A user tightens our drill chuck by turning its front with one hand and holding this ring with the other. The ring sits on the tail of the chuck's hardened body and must never turn on it.

Take the ring's front face as datum and measure rearward. The tail is 22.03 mm in diameter, hollow with a bore of about 15.4 mm, and has a locating shoulder of 23.97 mm at 0. It ends at 15.5, and its last 1.5 mm is a lead-in. Leave that bare, so that removal wedges bear on the body. A sleeve of 37.5 mm diameter turns 0.5 mm in front of the datum.

The hand applies up to 5 N m, often with oily fingers. To free a jam, the ring must also accept a 6 mm bar from the side. The outside may not exceed 48 mm. Quantity: 8,000 a year.

Nothing rolls or slides on this ring, so it needs no hardening. Free-cutting steel 11SMnPb30 turns and knurls quickly from bar, and a black finish holds some oil against rust.

The bore is 22.00 mm, which leaves 0.03 mm of interference on the tail. That gives about 61 MPa of pressure, and over 12.9 mm of contact with a friction of 0.12 it holds about 69 N m, allowing for the side hole. The hand needs 5, so there is no key or screw. Both ends of the bore are chamfered.

At 13.5 mm long, the ring leaves 2 mm of tail bare for the wedges. The outside is 42.5 mm over a raised diamond knurl, which oily fingers can hold: 5 N m is about 235 N at that radius. One 6.6 mm radial hole takes the bar, with almost 10 mm of wall to guide it.

The part in CadQuery (millimetres):

```python
"""Holding ring."""

from math import cos, radians, sin
import cadquery as cq

edge = 0.3
knurl_pitch, knurl_teeth, knurl_depth = 1.2, 96, 0.35
ring_d = 42.5
ring_l = 13.5
ring_chamfer = 0.4
hole_d = 6.6  # for a tommy bar
tail_d = 22


def radii(*points):
    """Half section from (diameter, z) corners."""
    return [(d / 2, z) for d, z in points]


def diamond_knurl(d, start, end):
    """Solid drum of raised diamonds, d over their points (DIN 82 RGE)."""
    rows = round((end - start) / knurl_pitch)

    def corner(i, j):
        sunk = 0 if (i + j) % 2 == 0 and 0 < j < rows else knurl_depth - 0.02  # the roots lie just above the core
        a = radians(i * 180 / knurl_teeth)
        return cq.Vector((d / 2 - sunk) * cos(a), (d / 2 - sunk) * sin(a), start + (end - start) * j / rows)

    flanks = [[corner(i, j), corner(i + side, j), corner(i, row)]
              for j in range(rows + 1) for i in range(j % 2, 2 * knurl_teeth, 2)
              for side in (-1, 1) for row in (j - 1, j + 1) if 0 <= row <= rows]
    ends = [[corner(i, j) for i in range(2 * knurl_teeth)] for j in (0, rows)]
    faces = [cq.Face.makeFromWires(cq.Wire.makePolygon(corners, close=True)) for corners in flanks + ends]
    return cq.Solid.makeSolid(cq.Shell.makeShell(faces))


root_d = ring_d - 2 * knurl_depth
knurl = diamond_knurl(ring_d, ring_chamfer, ring_l - ring_chamfer)
bore = (
    cq.Workplane("XZ")
    .polyline(radii((0, 0), (tail_d + 2 * edge, 0), (tail_d, edge), (tail_d, ring_l - edge),
                    (tail_d + 2 * edge, ring_l), (0, ring_l)))
    .close()
    .revolve(360, (0, 0, 0), (0, 1, 0))
)
tommy_hole = cq.Workplane("YZ", origin=(0, 0, ring_l / 2)).circle(hole_d / 2).extrude(ring_d / 2)

result = (
    cq.Workplane("XY")
    .circle(root_d / 2)
    .extrude(ring_l)
    .faces("<Z or >Z")
    .edges()
    .chamfer(ring_chamfer)
    .union(cq.Workplane(obj=knurl), clean=False)
    .cut(bore, clean=False)
    .cut(tommy_hole)
)
```
